Above the chamber of our fume hood is a loft with a fan, a lamp and mains wiring. A 1.2 mm steel bulkhead separates it from the shaft in which the glass window slides. I need a hatch for the service opening in that bulkhead.

The opening is 800 wide and 200 high, centred in a flat face 1000 wide and 295 high. The hatch is fitted from the window's side, where the frame passes 45 mm in front of the bulkhead; screw heads count in that. It must keep most of the fumes out of the loft, but needn't be airtight, since the fan draws air away from it. Being touchable metal near mains wiring, it has to be earthed through its fixings. One man removes it, rarely, and works at arm's length. We build 600 hoods a year.

Nothing loads this cover, so a flat plate will do. I laser it from 1.2 mm DC01 and powder coat it; it needs no folding. It weighs about 1.9 kg, easy to hold at arm's length with one hand while the other turns a screw.

The plate is 844 x 244 with 5 mm corners and overlaps the opening by 22 mm all round. That long, narrow metal joint is tight enough where the draught leads away from it.

Six 4.5 mm holes take 4.2 mm tapping screws, three along the top edge and three along the bottom, 411 mm apart. They lie in the middle of the overlap. Toothed washers under the heads bite through the coat and earth the plate, so it needs no wire that would hang in the way. Plate, washers and heads stand only about 5 mm proud of the bulkhead, well clear of the moving frame.

CAD program (OpenSCAD, mm):

```openscad
// Hatch.

$fn = 96;

T = 1.2;  // sheet thickness
SIDES = [-1, 1];
CLEAR = 4.5;
HATCH_L = 800;
HATCH_H = 200;
LAP = 22;
CORNER = 5;

HATCH_SCREWS = [for (s = SIDES, k = [-1, 0, 1]) [k * (HATCH_L + LAP) / 2, s * (HATCH_H + LAP) / 2, T]];


// Holes in the piece, where the fittings at spots pass.
module drill(spots, d, depth = 10) {
    for (p = spots)
        translate(p)
            cylinder(d = d, h = 2 * depth, center = true);
}


module hatch() {
    difference() {
        linear_extrude(T)
            offset(r = CORNER)
                square([HATCH_L + 2 * LAP - 2 * CORNER, HATCH_H + 2 * LAP - 2 * CORNER], center = true);
        drill(HATCH_SCREWS, CLEAR);
    }
}

hatch();
```
